The last change gear of a hobbing machine's helical train must either run loose on the differential's input shaft or drive it, and needs a carrier that allows both. The shaft offers a 17.94 mm journal, 29.3 mm long between a shoulder and an end washer; the gear (bore 30 mm, 24 mm wide, 8 mm key) has its rear face 5 mm from the shoulder. A sliding collar behind the shoulder couples the two by a pair of 6 mm pins, opposite each other on a 52 mm circle, which reach 4 mm past the shoulder and, with gears that halve the speed, carry up to 44 N m; for 60 machines a year one is needed each, in a gear room with oil mist.

When spur gears are cut the shaft stands still while the gear may go on turning, so the carrier has to be a bearing as well as a coupling. Made of CuSn12, it runs straight on the steel journal.

The rear end is a flange 66 mm across and 4.9 mm thick, which fills the space behind the gear and gives it a shoulder. Six 6.2 mm holes let the two pins drop in at every 60 degrees, so a fitter turns the gear by 30 degrees at most to find a place. Each pin brings 44,000 / (2 x 26) = 850 N; over 6 x 3.9 mm that is 36 MPa on the bronze.

The body is 29.98 mm in diameter, a push fit for the change gear, with one key seat. Overall length is 28.9 mm, which leaves 0.4 mm of end play. The bore's chamfered mouths keep clear of the corner at the shaft's shoulder.

It is turned and reamed, then the seat is milled and the holes drilled.

The part in FreeCAD (millimetres):

```python
"""Lock sleeve. z = 0 is the gear's rear face, 5 mm from the shaft's shoulder, and z points to the end washer."""

import math
import FreeCAD as App
import Part
from FreeCAD import Vector

PX, PZ = Vector(1, 0, 0), Vector(0, 0, 1)
SLIP = 0.02
END_PLAY = 0.1
MOUTH = 0.8  # lead-in of a bore that meets a shoulder
FEED_BORE = 30
FEED_WIDTH = 24
HELIX_SEAT = 101
LOCK_D = 66
LOCK_PINS = 52
LOCK_FLANGE = 96
KEY_SIZES = [(65, (20, 12, 7.5, 4.9, 36)), (44, (14, 9, 5.5, 3.8, 45)), (38, (12, 8, 5, 3.3, 36)), (30, (10, 8, 5, 3.3, 25)), (22, (8, 7, 4, 3.3, 22))]


def polar(r, angle):
    return r * math.cos(math.radians(angle)), r * math.sin(math.radians(angle))


def ring(d, count, start=45):
    return [polar(d / 2, start + 360 * k / count) for k in range(count)]


def bore(spots, d, span):
    low, high = span
    return [Part.makeCylinder(d / 2, high - low, Vector(x, y, low)) for x, y in spots]


def revolved(profile):
    """A profile of (radius, z) turned about z."""
    points = [Vector(r, 0, z) for r, z in profile]
    face = Part.Face(Part.makePolygon(points + points[:1]))
    return face.revolve(Vector(0, 0, 0), PZ, 360)


def turned(start, *steps, hole, edge, mouth):
    """A stepped round along z from start; each step is (diameter, the z where it ends). Both ends are chamfered: edge outside, mouth in the hole."""
    outside, z = [], start
    for d, to in steps:
        outside += [(d / 2, z), (d / 2, to)]
        z = to
    (r0, z0), (r1, z1) = outside[0], outside[-1]
    outside = [(r0 - edge, z0), (r0, z0 + edge), *outside[1:-1], (r1, z1 - edge), (r1 - edge, z1)]
    inside = [(hole / 2, z - mouth), (hole / 2, start + mouth)]
    return revolved([(hole / 2 + mouth, start), *outside, (hole / 2 + mouth, z), *inside])


def key_section(d):
    """DIN 6885: width, height, depth in the shaft, depth in the hub, and the length used here."""
    return next(row for over, row in KEY_SIZES if d > over)


def keyseat(d, middle):
    width, _, depth, _, length = key_section(d)
    x, r = d / 2 - depth, width / 2
    low, high = middle - length / 2 + r, middle + length / 2 - r
    a, b = Vector(x, -r, low), Vector(x, r, low)
    c, e = Vector(x, r, high), Vector(x, -r, high)
    outline = Part.Wire([
        Part.Arc(a, Vector(x, 0, low - r), b).toShape(),
        Part.LineSegment(b, c).toShape(),
        Part.Arc(c, Vector(x, 0, high + r), e).toShape(),
        Part.LineSegment(e, a).toShape(),
    ])
    return Part.Face(outline).extrude(PX * (depth + 1))


sleeve = turned(LOCK_FLANGE + END_PLAY - HELIX_SEAT, (LOCK_D, 0), (FEED_BORE - SLIP, FEED_WIDTH), hole=18, edge=0.5, mouth=MOUTH)
sleeve = sleeve.cut(keyseat(FEED_BORE, FEED_WIDTH / 2))
sleeve = sleeve.cut(bore(ring(LOCK_PINS, 6, 90), 6.2, (-10, 1)))

result = sleeve.removeSplitter()
Part.show(result)
```
